- One upright wall of the box between a robot's shoulders. It carries one arm.
- Datum: the shoulder axis, on the wall's outer face.
- The arm's collar has a 120 mm spigot, 4 mm long, and six M5 threads on a 67 mm radius, the first straight up.
- The box's floor lies 82.3 mm below the axis and its roof 75 mm above. Both have M5 clearance holes 48 mm before and behind the axis, 4.8 mm in from the outer face. Both end 78 mm before and behind it.
- A computer tray screws to the front edges with M4, 45 mm above and below the axis.
- Printed covers screw to the outer face with M3, at 64 mm fore and aft and 62 mm up and down.
- Load from the arm: 90 N m of bending and 140 N m of torque.
- Wall and collar set the arm's direction, so squareness matters.
- 200 a year, for left and right.

Any error in this wall is magnified along a metre of arm, so I mill it all over from 6061 plate instead of leaving laser-cut edges. It ends up 156 by 157.3 mm and 9.53 mm thick.

The collar's spigot sits in a 120 mm bore with a lead-in, and six clearance holes take its screws from inside the box. The worst-loaded one is pulled with about 2 × 90 / (6 × 0.067) = 450 N, which is little for an M5.

The edges do the joining: two M5 threads, 14 mm deep, at top and bottom, tapped in a jig at mid-thickness. The tray needs M4 threads in the front edge only. I tap the rear edge too, so the same piece serves left and right. Four M3 threads in the face take the covers. It is hidden, so it stays uncoated.

The model, in build123d:

```python
"""Shoulder side. Sketched about the shoulder's axis, its outer face on z = 0."""

import math
from types import SimpleNamespace as Sizes
from build123d import *

PLATE_6, PLATE_8, PLATE_10, PLATE_13, PLATE_16 = 6.35, 7.94, 9.53, 12.7, 15.88
PITCH = {3: 0.5, 4: 0.7, 5: 0.8, 6: 1}
CLEARANCE = {3: 3.4, 4: 4.5, 5: 5.5, 6: 6.6}
LEAD_IN = 0.5
SIX = range(30, 360, 60)
FLOOR_LOW = 72
FLOOR_TOP = FLOOR_LOW + PLATE_8
SPACER_LONG = 50
MODULE_LOW = FLOOR_TOP + SPACER_LONG
BUFFER_H = 30
FOOT_TOP = MODULE_LOW + PLATE_16
STAGE_LOW = FOOT_TOP + BUFFER_H
RING_LOW = STAGE_LOW + PLATE_10 + BUFFER_H
INNER = Sizes(x=37, y=68, land=6, low=RING_LOW + PLATE_6, top=860, cars=(), rail=532, stop=None)
SHOULDER_Z = 955
BOX_DEEP = 78
BOX_LOW = INNER.top + PLATE_13
BOX_TOP = 1030
BOX_SCREW_Y = (-48, 48)
SHELL_SCREWS = [(y, z) for y in (-64, 64) for z in (-62, 62)]  # about the shoulder's axis
TRAY_ROWS = (-45, 45)
COLLAR_PILOT = 120
COLLAR_BOLT_R = 67


def sin(angle):
    return math.sin(math.radians(angle))


def cos(angle):
    return math.cos(math.radians(angle))


def tan(angle):
    return math.tan(math.radians(angle))


def polar(r, angles, about=(0, 0)):
    return [(about[0] + r * cos(a), about[1] + r * sin(a)) for a in angles]


CENTRE = [(0, 0)]
ALONG_X = Plane.YZ  # sketch (y, z), depth x
ALONG_Y = Plane.ZX  # sketch (z, x), depth y


def closed(turns):
    """A sketch of corners (one point) and arcs (three points), joined by straight lines."""
    edges = []
    for turn, following in zip(turns, turns[1:] + turns[:1]):
        if len(turn) > 1:
            edges.append(Edge.make_three_point_arc(*turn))
        if (Vector(turn[-1]) - Vector(following[0])).length > 1e-6:
            edges.append(Edge.make_line(turn[-1], following[0]))
    face = Face(Wire(edges))
    return Sketch([face if face.normal_at().Z > 0 else -face])


def outline(*points):
    """A closed outline through corners (x, y) or (x, y, radius)."""
    turns = []
    for before, here, after in zip(points[-1:] + points[:-1], points, points[1:] + points[:1]):
        at, r = Vector(here[:2]), here[2] if len(here) > 2 else 0
        u, v = (Vector(before[:2]) - at).normalized(), (Vector(after[:2]) - at).normalized()
        half = u.get_angle(v) / 2
        turns.append([at + u * r / tan(half), at + (u + v).normalized() * (r / sin(half) - r), at + v * r / tan(half)] if r else [at])
    return closed(turns)


def rect(x0, x1, y0, y1, r=0):
    (x0, x1), (y0, y1) = sorted((x0, x1)), sorted((y0, y1))
    return outline((x0, y0, r), (x1, y0, r), (x1, y1, r), (x0, y1, r))


def discs(d, points=CENTRE):
    with BuildSketch() as sketch:
        with Locations(*points):
            Circle(d / 2)
    return sketch.sketch


def pad(sketch, start, end, on=Plane.XY, mode=Mode.ADD):
    extrude(on.offset(start) * sketch, end - start, dir=on.z_dir, mode=mode)


def pocket(sketch, start, end, on=Plane.XY):
    pad(sketch, start, end, on, Mode.SUBTRACT)


def holes(points, d, start, end, on=Plane.XY):
    pocket(discs(d, points), start, end, on)


def section_of(profile):
    """The half section (radius, z) of a profile of (diameter, z) or (diameter, z, chamfer)."""
    flat, points = [Vector(p[0] / 2, p[1]) for p in profile], []
    for k, p in enumerate(profile):
        beside = (flat[k - 1], flat[(k + 1) % len(flat)])
        points += [flat[k] + (other - flat[k]).normalized() * p[2] for other in beside] if len(p) > 2 else [flat[k]]
    return [(p.X, p.Y) for p in points]


def turned(profile, at=(0, 0), on=Plane.XY, mode=Mode.ADD):
    place = on.location * Pos(*at)
    revolve(place * Rot(90, 0, 0) * outline(*section_of(profile)), Axis(place.position, on.z_dir), mode=mode)


def seat(d, mouth, floor, at=(0, 0), on=Plane.XY):
    """A fine bore with a lead-in at its mouth."""
    lead = math.copysign(LEAD_IN, floor - mouth)
    turned([(0, mouth), (d + 2 * LEAD_IN, mouth), (d, mouth + lead), (d, floor), (0, floor)], at, on, Mode.SUBTRACT)


def tapped(points, size, mouth, end, on=Plane.XY):
    """Blind threads, drilled three pitches deeper."""
    holes(points, size - PITCH[size], mouth, end + math.copysign(3 * PITCH[size], end - mouth), on)
    holes(points, size, mouth, end, on)


low, top, mid = BOX_LOW - SHOULDER_Z, BOX_TOP - SHOULDER_Z, -PLATE_10 / 2
with BuildPart() as side:
    pad(rect(-BOX_DEEP, BOX_DEEP, low, top, 2), -PLATE_10, 0)
    seat(COLLAR_PILOT, 0, -PLATE_10)
    holes(polar(COLLAR_BOLT_R, SIX), CLEARANCE[5], -PLATE_10, 0)
    holes(SHELL_SCREWS, 3, -PLATE_10, 0)
    for mouth, way in ((low, 1), (top, -1)):
        tapped([(mid, x) for x in BOX_SCREW_Y], 5, mouth, mouth + way * 14, ALONG_Y)
    for way in (1, -1):
        tapped([(y, mid) for y in TRAY_ROWS], 4, way * BOX_DEEP, way * (BOX_DEEP - 9), ALONG_X)

result = side.part
```
